Three equal cranks carry this platform of a laboratory shaker round a 1 mm radius at up to 1,400 rpm without letting it turn, and it bears a heated tray with a well plate. From its centre, the crank pins stand at (0, -10) and (±55, 35) in ball bearings of 16 mm outside diameter, which reach 3.9 mm above an 18 mm flange and need clear room 30 mm across, down to 0.5 mm below their upper face, for the fork that fits their clips; the tray's 10 mm posts, with M4 threads, stand at (±68.5, ±50), a 7 x 19 mm plug at (-42, 0) must float 0.3 mm each way, and its cable is tied down at x = -62. Fixed parts leave x = ±79 and y = -60, motion included, 100 N may press on the tray at (49.5, -31.5), and 1,000 are built a year.

Everything here is shaken, so weight counts. The plate weighs 0.17 kg in aluminium 6061. Steel would add 0.33 kg, and 0.33 x 21.5 N = 7 N of pull at top speed.

Three cranks jam if their spacing is off. The outline, 151 x 114 mm, is laser-cut, but the bearing seats are bored to 16.03 mm in one set-up. The 0.03 mm is for retaining compound.

The bearings go in from below, so their flanges carry the platform. With 100 N on the corner, the front bearing takes 100 + 100 x 21.5 / 45 = 148 N, and one rear bearing is pulled the other way with 69 N. Its bond has π x 16 x 3.4 = 171 mm², so it sees 0.4 MPa.

The plate is 4 mm thick. Spot faces, 30 mm across and 0.6 mm deep, make room for the fork and still leave 3.4 mm of seat.

The plug's opening is 7.6 x 19.6 mm. Six 4.5 mm holes serve the post screws and a cable tie.

CAD program (build123d, mm):

```python
"""Platform."""

from build123d import *

SOCKET_X = -42
SOCKET = (7, 19)
PLUG_FLOAT = 0.3
POSTS = [(x, y) for y in (-50, 50) for x in (-68.5, 68.5)]
CRANKS = [(0, -10), (-55, 35), (55, 35)]  # the first is driven
PLATFORM = (151, 114)
PLATFORM_T = 4
CLIP_ROOM_D, CLIP_ROOM_DEPTH = 30, 0.6  # spot faces for the fork that slides the upper E-clips home
LOOP_X = -62
TIE_PITCH = 9
HOUSING_D = 16.03
TIE_HOLES = [(LOOP_X, -TIE_PITCH / 2), (LOOP_X, TIE_PITCH / 2)]


def platform_face():
    with BuildSketch() as s:
        RectangleRounded(*PLATFORM, 7)
        with Locations((SOCKET_X, 0)):
            RectangleRounded(*[size + 2 * PLUG_FLOAT for size in SOCKET], 0.5, mode=Mode.SUBTRACT)
    return s.sketch


with BuildPart() as p:
    extrude(platform_face(), PLATFORM_T)
    with Locations((0, 0, PLATFORM_T)), Locations(CRANKS):
        CounterBoreHole(HOUSING_D / 2, CLIP_ROOM_D / 2, CLIP_ROOM_DEPTH)
    with Locations(POSTS + TIE_HOLES):
        Hole(2.25)

result = p.part
```
